An FPV camera hangs between two upright round posts at the nose of a quadcopter. Design the piece that joins it to a post; the same piece should do for left and right.

- Posts: 5 mm in diameter, knurled, 26 mm between centres, 28 mm of free height.
- Camera: 19 mm wide, midway between the posts, with one M2 screw a side. The screws' axis is 7 mm behind the posts' centres, and the camera tilts about it.
- The pilot slides the piece up and down by hand, over at least 17 mm. It must stay put in flight without a tool or clamp.
- It should soften crashes for the camera.
- It goes onto the post before the roof is fitted.

The yearly quantity is 4,000.

Something that grips, slides and softens a blow wants to be elastic, so I mould it in TPU of 95 Shore A. A sleeve of 8.5 mm with a 4.8 mm bore stretches by 0.2 mm over the knurled post. Whether that suits a thumb is to be tested. It is 8.5 mm high, which leaves 19.5 mm of travel.

The sleeve's inner side is cut flat 3.4 mm from the post's centre. Two such faces stand 19.2 mm apart, and the screws draw out the 0.2 mm of play. The flat runs on into a tab 2.5 mm thick with the 2.2 mm screw hole, counterbored 0.8 mm for the head. The tab's end is rounded about the tilt axis.

Top and bottom are alike, with a lead-in at both ends of the bore, so the piece turned over fits the other post. That also suits the mould: it parts at mid height, with 1 degree of draft each way and a slide for the screw hole.

The part in build123d (millimetres):

```python
"""Camera mount. A sleeve with a tab for the camera's side screw; turned over, it serves the other side."""

from build123d import *

END_STANDOFF = Vector(13, 83.3)
STANDOFF_D = 5
DRAFT = 1
SLEEVE_D = 8.5
CAMERA_BORE = STANDOFF_D - 0.2  # grips the knurl, and slides under a thumb
SLEEVE_LEAD = 0.4
CAMERA_W = 19  # standard micro camera, one M2 screw a side
CAMERA_PLAY = 0.2  # its screws draw the tabs in by this
CAMERA_FACE = (CAMERA_W + CAMERA_PLAY) / 2 - END_STANDOFF.X  # the flat inner side, along which the camera tilts
CAMERA_MOUNT_H = 8.5
CAMERA_PIVOT = 7  # behind the standoff
TAB_T, TAB_R, TAB_BLEND = 2.5, 3.8, 2.5
M2_CLEAR, M2_HEAD_D, M2_HEAD_DEPTH = 2.2, 4.2, 0.8


def nearest(sketch, points):
    return [sketch.vertices().sort_by_distance((*point, 0))[0] for point in points]


def sleeve_bore(diameter, height, both_ends):
    """The bore of a soft mount, with a lead-in at its lower end or at both."""
    r, z = diameter / 2, height / 2
    top = [(r, z - SLEEVE_LEAD), (r + SLEEVE_LEAD, z)] if both_ends else [(r, z)]
    with BuildPart() as bore:
        with BuildSketch(Plane.XZ):
            Polygon((0, -z), (r + SLEEVE_LEAD, -z), (r, SLEEVE_LEAD - z), *top, (0, z), align=None)
        revolve(axis=Axis.Z)
    return bore.part


with BuildPart() as mount:
    with BuildSketch() as plan:
        Circle(SLEEVE_D / 2)
        with Locations((CAMERA_FACE, 0)):
            Rectangle(SLEEVE_D, SLEEVE_D, align=(Align.MAX, Align.CENTER), mode=Mode.SUBTRACT)
            Rectangle(TAB_T, CAMERA_PIVOT + TAB_R, align=(Align.MIN, Align.MIN))
        fillet(nearest(plan, [(CAMERA_FACE, -SLEEVE_D / 2), (CAMERA_FACE + TAB_T, SLEEVE_D / 2)]), TAB_BLEND)
    extrude(amount=CAMERA_MOUNT_H / 2, dir=(0, 0, 1), taper=DRAFT)
    mirror(about=Plane.XY)
    tip = mount.edges().filter_by(Axis.X).group_by(Axis.Y)[-2]
    fillet(tip, TAB_R)
    add(sleeve_bore(CAMERA_BORE, CAMERA_MOUNT_H, both_ends=True), mode=Mode.SUBTRACT)
    with Locations(Plane.YZ.offset(CAMERA_FACE + TAB_T)), Locations((CAMERA_PIVOT, 0)):
        CounterBoreHole(M2_CLEAR / 2, M2_HEAD_D / 2, M2_HEAD_DEPTH)

result = mount.part
```
